The hub of a water-carrying multirotor needs a lift-off top cover that keeps rain, ash and spray off its electronics in full sun; 20 are needed a year. With the hub's mid-plane as z = 0, it meets a lower cover there along an octagon with flats 250 mm from the centre and eight collars, 92 wide, blended at radius 50 and ending at 292; the collars lap over arm roots 80 wide and 104 high with 27 mm corners, wrapped in 4 mm foam, on bearings of 22.5° and every 45° on. Between the collars a 2 mm rubber strip, stuck inside the lower cover, stands 8 mm up past the joint and presses on this cover's inside. Four posts at (±160, ±120) offer rubber washers, 24 mm across, at z = 54.8 and carry 16 mm necks on to z = 57 for a bottle stand, whose 24 mm wide pads are screwed down there and hold the cover, and an M8 aerial stands at (-70, 63); the cover bears only that aerial, its own weight and rotor wash.

The cover carries almost nothing but lives in sunlight, so I form it from ASA sheet and rout the edge and holes. At 20 a year a single forming mould is enough. The wall is 2.5 mm.

The sides have 3° of draft to leave the mould. The roof's outside lies at z = 57, level with the necks, so the bottle stand bears on metal. Its inside, at 54.5, squeezes the washers by 0.3 mm.

Each collar is 87 mm wide inside at the mid-plane, 3.5 mm clear of the arm on each side, and 2.5 mm clear above it. Both gaps squeeze the 4 mm foam. The rim is rounded at 30 mm outside, which gives 27.5 mm inside and follows the arm's 27 mm corners.

Four 19 mm holes pass the necks with 1.5 mm all round and lap the washers by 2.5 mm. The room is for full sun: from 20 to 70 °C the ASA grows 0.95 mm over the 200 mm from the centre to a neck (95 millionths per kelvin), and the aluminium plate under the posts, at 45 °C, only 0.1 mm. Holes of 17 mm, with 0.5 mm all round, would fall about 0.3 mm short, bind on the necks and bow the roof. One 9 mm hole takes the aerial.

The model, in FreeCAD:

```python
"""Upper shell."""

import math
import FreeCAD as App
import Part
from FreeCAD import Vector

BEARINGS = [22.5 + 45 * k for k in range(8)]  # of the eight arms
HUB_H = 114
HUB_MID = HUB_H / 2
SEAM = 0.08  # each half of an arm or of the hub's shell stops so far short of the middle
SHELL_T, SHELL_DRAFT, SHELL_EDGE = 2.5, 3, 30
COLLAR_R, COLLAR_W, COLLAR_RUN = 292, 92, 332  # the collars lap over the arms' roots; their reach before trimming
BAY_R, BAY_BLEND = 250, 50  # the wall between two arms, and its blend into them
CLEAR = {3: 3.4, 4: 4.5, 5: 5.5, 6: 6.6, 8: 9}  # ISO 273 medium
SPACER_NECK = 16
STAND_FOOT = (160, 120)
WHIP_AT = (-70, 63)


def corners(x, y):
    return [(s * x, t * y) for s, t in ((1, 1), (-1, 1), (-1, -1), (1, -1))]


def star(bay, width, reach, blend, z):
    """The hub's outline: eight tongues out to reach, and between them flats at radius bay."""
    flat = math.radians(22.5)  # from a tongue's axis to the normal of the flat beside it
    middle = (flat + math.pi / 2) / 2
    # centre of the blend, with the tongue along x
    cy = width / 2 + blend
    cx = (bay + blend - cy * math.sin(flat)) / math.cos(flat)
    side = [
        (cx - blend * math.cos(flat), cy - blend * math.sin(flat)),
        (cx - blend * math.cos(middle), cy - blend * math.sin(middle)),
        (cx, width / 2),
        (reach, width / 2),
    ]
    tongue = [(x, -y) for x, y in side] + side[::-1]

    tongues = []
    for bearing in BEARINGS:
        turn = App.Rotation(Vector(0, 0, 1), bearing)
        tongues.append([turn.multVec(Vector(x, y, z)) for x, y in tongue])

    edges = []
    for p, following in zip(tongues, tongues[1:] + tongues[:1]):
        edges += [
            Part.Arc(p[0], p[1], p[2]).toShape(),
            Part.LineSegment(p[2], p[3]).toShape(),
            Part.LineSegment(p[3], p[4]).toShape(),
            Part.LineSegment(p[4], p[5]).toShape(),
            Part.Arc(p[5], p[6], p[7]).toShape(),
            Part.LineSegment(p[7], following[0]).toShape(),
        ]
    return Part.Wire(edges)


def hub_body(inset):
    """Half the hub from its parting up, inset from the skin; the collars run on past their mouths."""
    height = HUB_MID - inset
    lean = height * math.tan(math.radians(SHELL_DRAFT))
    bottom = star(BAY_R - inset, COLLAR_W - 2 * inset, COLLAR_RUN, BAY_BLEND + inset, 0)
    top = star(BAY_R - inset - lean, COLLAR_W - 2 * (inset + lean), COLLAR_RUN - lean, BAY_BLEND + inset + lean, height)
    body = Part.makeLoft([bottom, top], True, True)
    rim = [e for e in body.Edges if e.BoundBox.ZMin > height - 0.01]
    return body.makeFillet(
        SHELL_EDGE - inset,
        [e for e in rim if math.hypot(e.CenterOfMass.x, e.CenterOfMass.y) < COLLAR_RUN - 5],
    )


SHELL_HOLE = SPACER_NECK + 3  # in full sun the shell outgrows the hub by 0.8 at the necks
UPPER_SHELL_HOLES = [*((x, y, SHELL_HOLE) for x, y in corners(*STAND_FOOT)), (*WHIP_AT, CLEAR[8])]
holes = UPPER_SHELL_HOLES

corner_r = COLLAR_R / math.cos(math.pi / 8)
octagon = [
    Vector(corner_r * math.cos(k * math.pi / 4), corner_r * math.sin(k * math.pi / 4), SEAM)
    for k in range(8)
]
shell = Part.Face(Part.makePolygon(octagon + octagon[:1])).extrude(Vector(0, 0, HUB_H))
shell = shell.common(hub_body(0))
shell = shell.cut(hub_body(SHELL_T))
for x, y, d in holes:
    shell = shell.cut(Part.makeCylinder(d / 2, 4 * SHELL_T, Vector(x, y, HUB_MID - 2 * SHELL_T)))

result = shell
Part.show(result)
```
